- Upright beside a robot's forearm that holds a 70 mm conduit clear of the arm. Two stand side by side on one crossbar and should be interchangeable.
- Datum: the crossbar's M8 thread, 30 deep, in the side of a bar 45 mm wide.
- Conduit holders: two, both on the outer post, centred 190 and 365 below the datum, on its outer face, parallel to the crossbar's screw. Each has a foot 136 × 44 and two M8 screws 110 apart along the post.
- The hanging conduit pulls with about 100 N in any direction and sways with the arm.
- Indoor use, some oil mist.
- 120 a year.

The load is light: 100 N at 365 mm is 37 N·m at the crossbar. A 45 mm aluminium profile sees under 4 MPa there, and cut from stock square bar it needs only a saw and a drill, with no welding or tooling. Its flat faces also suit the 44 mm feet of the holders.

The bar is plain, without slots or a bore. Plain 6 mm slots and a 10.2 mm bore are in no stock profile and would need a die of their own. They would also leave each M8 thread only 11 mm of full metal, between slot and bore, against the 26 mm that it has here.

The post is 680 long, 435 below the crossbar and 245 above. One 9 mm hole goes right through for an M8 screw into the crossbar, and two 8 mm holes beside it take pins. Four M8 threads, 26 deep, take the two holders; the lowest lies 15 mm from the end. Both posts are drilled alike, so there is one part to stock.

A single screw would hold the post against turning by friction alone, and that is too little. The screw's head bears on 69 mm² of the plain face, which takes about 15 kN before the aluminium yields. With a friction of 0.15 at a mean radius of 15 mm, that resists 33 N·m, against the conduit's 37 N·m. Beside a slot the head would have only 44 mm² and resist 21 N·m, and the screw's full torque would crush either face.

So every post has two 8 mm holes right through, one 12 mm above the screw and 12 mm toward the arm, the other as far below it and away from the arm. The crossbar's designer is asked for two holes to match at each post, 8 mm across and 16 mm deep. Two spring pins 8 × 60 in them, 34 mm apart, take the turning load with 1.1 kN each. One pin would not do, as the post could still rock about it by the play of the screw in its hole. The screw then only holds the post on, and 15 N·m is enough: that is about 9 kN, which the plain face bears.

The model, in CadQuery:

```python
"""Post. z runs up from its lower end; the datum, the crossbar's screw, crosses it along x at z = 435, and the holders sit on the -y face."""

import cadquery as cq

PITCH = {5: 0.8, 6: 1, 8: 1.25, 10: 1.5, 12: 1.75, 16: 2, 20: 2.5}  # ISO 261 coarse threads
CLEAR = {5: 5.5, 6: 6.6, 8: 9, 10: 11, 12: 13.5, 16: 17.5, 20: 22}  # ISO 273 medium clearance holes


def tapped(m, depth):
    """A tapped hole along +y from the origin: the thread, then the core drill and its point."""
    core = round(m - PITCH[m], 1) / 2
    end = depth + 3 * PITCH[m]
    profile = [(0, -1), (m / 2, -1), (m / 2, depth), (core, depth), (core, end), (0, end + 0.6 * core)]
    return cq.Workplane("XY").polyline(profile).close().revolve(360, (0, 0), (0, 1))


CLAMP_SCREWS = 55
PROFILE = 45  # plain square bar from stock
OUTRIGGER_AT = (110, 435)
POST_Z = 0
POST_LENGTH = 680
POST_CLAMPS = (70, 245)
POST_PIN, PIN_STEP = 8, 12  # the spring pins that keep the post from turning; how far each lies from the screw, both along the post and across it
POST_PINS = [(step, OUTRIGGER_AT[1] - POST_Z + step) for step in (-PIN_STEP, PIN_STEP)]

bar = cq.Workplane("XY").rect(PROFILE, PROFILE).extrude(POST_LENGTH)

# crossbar screw and spring pins, right through along x
screw = cq.Workplane("YZ").center(0, OUTRIGGER_AT[1] - POST_Z).circle(CLEAR[8] / 2).extrude(PROFILE, both=True)
pins = cq.Workplane("YZ").pushPoints(POST_PINS).circle(POST_PIN / 2).extrude(PROFILE, both=True)
bar = bar.cut(screw).cut(pins)

# holder clamp screws, tapped into the -y face
clamp_screw = tapped(8, 26)
for z in POST_CLAMPS:
    for step in (-CLAMP_SCREWS, CLAMP_SCREWS):
        bar = bar.cut(clamp_screw.translate((0, -PROFILE / 2, z + step)))

result = bar
```
